- Holds the idler pulley at the end of a toothed-belt drive, and is shifted along the belt to tighten it.
- Datum: the base plate's top face and the belt's middle plane.
- Idler: axis 28 mm above the base. Its inner rings are 12 mm long, centred on the belt, with a 5 mm bore; its flanges are 16 mm across.
- Base plate: 3 mm thick, with two slots 24 mm apart along the belt, 1 mm in front of its middle plane. They take M3 screws from below and allow ±3 mm of travel.
- A circuit board begins 25 mm behind the belt's middle plane. A moving bracket comes within 26 mm of the idler's axis on the motor's side.
- Each run of the belt may pull with 26 N, so the idler pulls with up to 52 N toward the motor.
- Dry side of a laboratory machine, 4 to 45 °C. 1,500 a year.

Two faces at right angles are needed, one on the base and one square to the idler's axis. A bent angle of 3 mm DC01 gives both. It is laser cut, tapped after bending and zinc plated.

The upright stands 16 mm behind the belt's middle, and the foot runs forward under the belt. That puts the foot's screws only 1 mm from the line of pull, so tension hardly turns the stand on its slots.

An M5 screw clamps the idler's inner rings and a 10 mm spacer against the upright. It threads through the sheet, and a thin nut behind locks it. An M5 x 30 screw ends 24 mm behind the belt's middle, 1 mm short of the board.

The belt's offset twists the upright with 52 x 17.5 = 910 N mm. In a strip 38 x 3 mm this gives 3 x 910 / (38 x 9) = 8 MPa, so no gusset is needed. The 3 mm also gives the M3 screws six turns.

At 38 mm wide, the stand clears the moving bracket by 4 mm even when shifted fully toward it.

The model, in CadQuery:

```python
"""Idler stand."""

import cadquery as cq

FOOT_H = 10
SHEET = 3
FLOOR = FOOT_H + SHEET
BELT_Z = 41
STAND_HOLES = [(-12, -17), (12, -17)]


def angle(width, foot, height, t):
    """A bent angle: the upright's front lies on y = 0, the foot on z = 0 and toward -y."""
    return (
        cq.Workplane("YZ")
        .moveTo(-foot, 0)
        .lineTo(-t, 0)
        .tangentArcPoint((t, 2 * t), relative=False)
        .lineTo(t, height)
        .lineTo(0, height)
        .lineTo(0, 2 * t)
        .tangentArcPoint((-t, t), relative=False)
        .lineTo(-foot, t)
        .close()
        .extrude(width / 2, both=True)
    )


STAND_AXIS = BELT_Z - FLOOR

foot_taps = cq.Workplane("XY").pushPoints(STAND_HOLES).circle(3 / 2).extrude(SHEET)
idler_tap = cq.Workplane("XZ").center(0, STAND_AXIS).circle(5 / 2).extrude(-SHEET)

stand = angle(38, 24, STAND_AXIS + 10, SHEET).cut(foot_taps).cut(idler_tap)

result = stand
```
